Design the shaft of a 3,000 rpm servo motor. All positions are millimetres behind its mounting face.

- −50 to 0: machine's clamping hub, 24 k6, no key; M8 centre thread.
- 5.5 to 12.5: rubber lip seal for 30 mm, fitted over the shaft end.
- 16 to 37: front bearing, bore 35, pushed rearward against the shaft.
- 54 to 206: rotor packs between two 6 mm rings, bore 35, fitted from the rear; key 5 × 5 × 125.
- 236 to 262: brake hub, bore 28, shrunk on, with an 8 × 7 × 22 key and a circlip behind.
- 295 to 309: rear bearing, bore 20, with a circlip behind.
- 315: encoder's 1:10 taper, 9.25 at the mouth, drawn in by an M5 screw.

A belt pulls 1,780 N at −25, with 356 N of thrust. Peak torque is 70 N m, and the brake holds 36 N m. Quantity: 2,500 a year.

Parts go on from both ends, so the diameters fall away from one 44 mm collar between 37 and 54 mm. Its front face stops the bearing, its rear face the rotor. Behind it the shaft steps down through 35, 34.6, 28 and 26 to 20 mm, so each part passes the seats behind its own.

I turn it from C45, which also hardens locally for the seal's track. The fitted seats are ground, and relief grooves let the wheel run out at the shoulders.

The weakest section is the 23.4 mm groove at the mounting face. The belt gives 1,780 N × 25 mm there, or 35 MPa in bending, and 70 N m adds 28 MPa in shear. Both are nominal and low for C45.

A 20° cone rising from 27.3 to 30 mm leads the seal's lip on without cutting it. Two milled keyways and two circlip grooves hold rotor, brake and bearing. The encoder taper is bored into the rear end, ahead of its M5 thread.

The part in build123d (millimetres):

```python
"""Shaft."""

from math import radians, tan
from build123d import *

HUB_SHRINK = 0.03
K5 = 0.01
LEAD_IN = 0.5
PITCH = {3: 0.5, 4: 0.7, 5: 0.8, 8: 1.25}
DRILL_POINT = 140
DRAFT = 2
CORE_AT = 60
CORE_L = 140
CORE_END_AT = CORE_AT + CORE_L
ROTOR_BORE = 35
CORE_KEY = 5
CORE_KEY_L = 125
CORE_KEY_DEPTH = 3
BALANCE_T = 6
FRONT_BEARING, FRONT_BEARING_AT = (35, 80, 21), 16  # 6307: 22,000 h at 1780 N and 3000 rpm
REAR_BEARING, REAR_BEARING_AT = (20, 47, 14), 295  # 6204
FRONT_BEARING_END_AT = FRONT_BEARING_AT + FRONT_BEARING[2]
REAR_BEARING_END_AT = REAR_BEARING_AT + REAR_BEARING[2]
SEAL = (30, 42, 7)
SEAL_CONE_D, SEAL_CONE = 27.3, 20  # DIN 3760: lead-in on the shaft
ARMATURE_AT = 236
ARMATURE_L = 26
ARMATURE_BORE = 28
BRAKE_CLIP_AT = ARMATURE_AT + ARMATURE_L
KEY_W = 8
KEY_L = 22
KEY_DEPTH = 4
KEY_AT = ARMATURE_AT + ARMATURE_L / 2 + 0.5
BRAKE_CLIP, REAR_CLIP = (28, 26.6, 1.5), (20, 19, 1.2)  # DIN 471: shaft, groove, thickness
SHAFT_D, SHAFT_L, SHAFT_CHAMFER = 24, 50, 1
CENTRE_D, CENTRE_THREAD, CENTRE_DRILL = 14, 19, 25  # DIN 332 DS M8
SHAFT_END_AT, COLLAR_D, NECK_D, REAR_SHOULDER_D = 315, 44, 34.6, 26
TRACK_END_AT, COLLAR_END_AT = FRONT_BEARING_AT - 1, CORE_AT - BALANCE_T
TAPER_D, TAPER_L, TAPER_SLOPE, TAPER_CENTRE = 9.25, 11, 0.1, 10.5  # encoder taper 1:10
TAPER_THREAD, TAPER_DRILL = 22, 26
RELIEF_W, RELIEF_DEPTH = 2, 0.3
SHAFT_STEPS = [  # diameter, where it ends, whether it is ground
    (SHAFT_D + K5, 0, True),
    (SEAL[0], TRACK_END_AT, True),
    (FRONT_BEARING[0] + K5, FRONT_BEARING_END_AT, True),
    (COLLAR_D, COLLAR_END_AT, False),
    (ROTOR_BORE, CORE_END_AT + BALANCE_T + 2, True),
    (NECK_D, ARMATURE_AT, False),
    (ARMATURE_BORE + HUB_SHRINK, BRAKE_CLIP_AT + 5, True),
    (REAR_SHOULDER_D, REAR_BEARING_AT, False),
    (REAR_BEARING[0] + K5, SHAFT_END_AT, True),
]
SHAFT_GROOVES = [  # from, width, diameter at the root
    (-RELIEF_W, RELIEF_W, SHAFT_D - 2 * RELIEF_DEPTH),
    (TRACK_END_AT - RELIEF_W, RELIEF_W, SEAL[0] - 2 * RELIEF_DEPTH),
    (FRONT_BEARING_END_AT - RELIEF_W, RELIEF_W, FRONT_BEARING[0] - 2 * RELIEF_DEPTH),
    (COLLAR_END_AT, RELIEF_W, ROTOR_BORE - 2 * RELIEF_DEPTH),
    (ARMATURE_AT, RELIEF_W, ARMATURE_BORE - 2 * RELIEF_DEPTH),
    (BRAKE_CLIP_AT, BRAKE_CLIP[2] + 0.1, BRAKE_CLIP[1]),
    (REAR_BEARING_AT, RELIEF_W, REAR_BEARING[0] - 2 * RELIEF_DEPTH),
    (REAR_BEARING_END_AT, REAR_CLIP[2] + 0.1, REAR_CLIP[1]),
]


def lean(height, angle=DRAFT):
    """How far a drafted wall moves over its height."""
    return height * tan(radians(angle))


def figure(points, plane=Plane.XY):
    """A closed figure; a third number rounds that corner."""
    with BuildSketch(plane) as sketch:
        Polygon(*[p[:2] for p in points], align=None)
        for p in points:
            if len(p) > 2:
                fillet(sketch.vertices().sort_by_distance((*p[:2], 0))[0], p[2])
    return sketch.sketch


def half_section(points):
    """Radius and z, to be revolved about Z."""
    return figure(points, Plane.XZ)


def drilled(d, depth):
    """A blind hole down from z = 0, with the drill's point."""
    with BuildPart() as hole:
        revolve(half_section([(0, 0), (d / 2, 0), (d / 2, -depth), (0, -depth - lean(d / 2, 90 - DRILL_POINT / 2))]), Axis.Z)
    return hole.part


def tapped(d, thread, depth):
    with BuildPart() as hole:
        add(drilled(d - PITCH[d], depth))
        Cylinder(d / 2, thread, align=(Align.CENTER, Align.CENTER, Align.MAX))
    return hole.part


def tube(outside, bore, length):
    with BuildPart() as part:
        with BuildSketch():
            Circle(outside / 2)
            Circle(bore / 2, mode=Mode.SUBTRACT)
        extrude(amount=length)
    return part.part


FLIP = Rot(180, 0, 0)


def shaft_outline(stock=0):
    """Radius and z from the front end to the rear; stock is left on the ground seats."""
    points, start, last = [], -SHAFT_L, 0
    for k, (d, end, ground) in enumerate(SHAFT_STEPS):
        r, after = d / 2 + stock * ground, SHAFT_STEPS[k + 1][0] if k + 1 < len(SHAFT_STEPS) else 0
        c, angle = {0: (SHAFT_CHAMFER, 45), 1: ((d - SEAL_CONE_D) / 2, SEAL_CONE)}.get(k, (LEAD_IN, 45))
        points += [(d / 2 - c, start), (r, start + lean(c + r - d / 2, 90 - angle))] if d > last else [(r, start)]
        if d < after:
            points += [(r, end)]
        elif d - after < 2 * LEAD_IN:
            points += [(r, end - 1), (after / 2, end)]
        else:
            points += [(r, end - LEAD_IN - r + d / 2), (d / 2 - LEAD_IN, end)]
        start, last = end, d
    return [p for k, p in enumerate(points) if k == 0 or p != points[k - 1]]


with BuildPart() as shaft:
    revolve(half_section([(0, -SHAFT_L), *shaft_outline(), (0, SHAFT_END_AT)]), Axis.Z)
    for start, width, root in SHAFT_GROOVES:
        with Locations((0, 0, start)):
            add(tube(COLLAR_D + 2, root, width), mode=Mode.SUBTRACT)
    with Locations(Pos(0, 0, -SHAFT_L) * FLIP):
        add(tapped(8, CENTRE_THREAD, CENTRE_DRILL), mode=Mode.SUBTRACT)
        CounterSinkHole(1, CENTRE_D / 2, CENTRE_THREAD, 60)
    with Locations((0, 0, SHAFT_END_AT)):
        add(tapped(5, TAPER_THREAD, TAPER_DRILL), mode=Mode.SUBTRACT)
        Cone((TAPER_D - TAPER_L * TAPER_SLOPE) / 2, TAPER_D / 2, TAPER_L, align=(Align.CENTER, Align.CENTER, Align.MAX), mode=Mode.SUBTRACT)
        CounterSinkHole(1, TAPER_CENTRE / 2, TAPER_L, 60)
    with BuildSketch(Plane.YZ.offset(ROTOR_BORE / 2 - CORE_KEY_DEPTH)):
        with Locations((0, CORE_AT + CORE_L / 2)):
            SlotOverall(CORE_KEY_L, CORE_KEY, rotation=90)
    with BuildSketch(Plane.YZ.offset(ARMATURE_BORE / 2 - KEY_DEPTH)):
        with Locations((0, KEY_AT)):
            SlotOverall(KEY_L, KEY_W, rotation=90)
    extrude(amount=COLLAR_D, mode=Mode.SUBTRACT)

result = shaft.part
```
